Two of these side pieces tie a clamp together around a rectangular bar that lies on a rail. Each machine has two such clamps, so 160 pieces are needed a year.

Datum: s from the rail head's side face, outward; z from the rail top, in mm.
- Bar: 25 wide, from z 0 to 40, running along s.
- Upper block: 25.4 wide, s 0 to 50, z 40.5 to 56.5, with M5 threads in its sides at s 9 and 41, z 48.5.
- Jaw: 25.4 wide, s 0 to 20, z 0 to −45, with M5 threads at s 10, z −11 and −34. Only the jaw may touch the rail.
- A hand screw through the upper block at s 25 presses on the bar with 2.6 kN and pulls the jaw up against it.
- Wet ballast, knocks and spatter.

Each cheek carries half the screw's force, 1.3 kN, from the upper block down to the jaw. Beside the bar it is 49 wide and 3 thick, so the pull alone is 1300 / 147 = 9 MPa. The screw holes see more. The jaw bears on the bar to one side of its screws, so I count the full 1.3 kN on one M5: 1300 / (5 × 3) = 87 MPa. Mild steel takes both easily.

A flat laser-cut plate is enough. The 5.5 holes come with the outline, and zinc plating protects it.

The edge towards the rail stands 1 mm back, so only the jaw touches. Below the bar the outer edge slopes from s 50 to s 22, since there is just the jaw to hold. All corners are rounded for hands. Both sides of the clamp use the same plate, because it has no bends or countersinks.

The part in CadQuery (millimetres):

```python
"""Rear clamp cheek."""

import cadquery as cq

CLEARANCE = {3: 3.4, 4: 4.5, 5: 5.5, 6: 6.6, 8: 9}  # ISO 273 medium


def pair(middle, apart):
    return (middle - apart / 2, middle + apart / 2)


BAR_H = 40
BAR_PLAY = 0.5
CAP_L = 50
CAP_H = 16
CAP_SCREW_EDGE = 9
CAP_Z = BAR_H + BAR_PLAY + CAP_H / 2
CHEEK_TOP = BAR_H + CAP_H + 1
CHEEK_T = 3
CHEEK_M = 5
JAW_T = 20
JAW_SCREW_Z = (-11, -34)
REAR_CHEEK = [(1, -45, 3), (22, -45, 3), (CAP_L, -5, 6), (CAP_L, CHEEK_TOP, 3), (1, CHEEK_TOP, 3)]  # s outward from the rail head's side face, z, corner radius
REAR_CHEEK_SCREWS = [*((s, CAP_Z) for s in pair(CAP_L / 2, CAP_L - 2 * CAP_SCREW_EDGE)), *((JAW_T / 2, z) for z in JAW_SCREW_Z)]

cheek = (
    cq.Workplane("YZ")
    .polyline([(s, z) for s, z, _ in REAR_CHEEK])
    .close()
    .extrude(CHEEK_T / 2, both=True)
)
for s, z, radius in REAR_CHEEK:
    cheek = cheek.edges(cq.selectors.NearestToPointSelector((0, s, z))).fillet(radius)

result = (
    cheek.faces(">X")
    .workplane(origin=(0, 0, 0))
    .pushPoints(REAR_CHEEK_SCREWS)
    .hole(CLEARANCE[CHEEK_M])
)
```
